This plate closes the lower end of a 60 x 60 x 3 mm steel post and passes up to 2,200 N from it to an M16 levelling stud; 160 a year are needed. The stud's axis lies 16 mm in front of the post's centre. The post ends 75 mm above the floor, the top of the stud's hexagon is at 35 mm, and a lock nut 14.8 mm high must fit between hexagon and plate with at least 5 mm left for levelling. The stud's end runs up inside the post, and the plate is welded on before the frame is coated.

Between post and hexagon there are 40 mm. The nut takes 14.8 and levelling 5, so the plate may be 20 thick at most. I take 16 mm S235, which gives the M16 thread eight turns and leaves 9 mm for levelling.

Bending hardly counts. With the post's walls 57 mm apart, 2,200 N at 16 mm off centre gives 21,500 N mm on a section of 44 x 16² / 6 = 1,877 mm³, or 11 MPa.

The plate is 60 wide like the post, with the same 6 mm corners, so the weld runs round flush. At the front it stands 4 mm proud, which leaves 10 mm of metal outside the thread. The outline is laser cut, and the hole is drilled and tapped because a lasered edge is a poor start for a thread. Tumbling breaks the edges. The thread is plugged while the frame is coated, or the stud would jam in the paint.

CAD program (build123d, mm):

```python
"""Foot plate."""

from build123d import *

Z = Vector(0, 0, 1)
ADD = Mode.ADD
CUT = Mode.SUBTRACT


def both(half):
    return -half, half


def facing(origin, z_dir, x_dir=None):
    return Location(Plane(origin=origin, x_dir=x_dir, z_dir=z_dir))


def rod(starts, way, d, length, mode=ADD):
    """A cylinder from one point, or from each of a list."""
    with Locations(*[facing(p, way) for p in (starts if isinstance(starts, list) else [starts])]):
        Cylinder(d / 2, length, align=(Align.CENTER, Align.CENTER, Align.MIN), mode=mode)


def bore(starts, way, d, depth):
    rod(starts, way, d, depth, CUT)


def across(axis, span):
    """The sketch plane square to an axis; its u and v are the other two axes in the order x, y, z."""
    return {"x": Plane.YZ.offset(span[0]), "y": Plane.XZ.offset(-span[1]), "z": Plane.XY.offset(span[0])}[axis]


def prism(axis, outline, span, mode=ADD):
    """An outline of (u, v) or (u, v, corner radius), drawn out along an axis."""
    with BuildSketch(across(axis, span)) as section:
        Polygon(*[corner[:2] for corner in outline], align=None)
        for u, v, radius in (corner for corner in outline if len(corner) == 3):
            fillet(section.vertices().sort_by_distance((u, v, 0))[0], radius)
    extrude(section.sketch, span[1] - span[0], dir=across(axis, span).z_dir, mode=mode)


def slab(axis, u, v, span, radius, mode=ADD):
    """A rectangle with round corners, drawn out along an axis."""
    prism(axis, [(u[0], v[0], radius), (u[1], v[0], radius), (u[1], v[1], radius), (u[0], v[1], radius)], span, mode)


POST = 60
FOOT_PLATE_T = 16
FOOT_OFFSET = {"Foot plate": 16, "Front foot plate": -44}  # from the post's centre, along y
offset = FOOT_OFFSET["Foot plate"]

with BuildPart() as part:
    slab("z", both(POST / 2), (min(-POST / 2, offset - 18), max(POST / 2, offset + 18)), (-FOOT_PLATE_T, 0), 6)
    bore((0, offset, 0), -Z, 16, FOOT_PLATE_T)  # M16

result = part.part
```
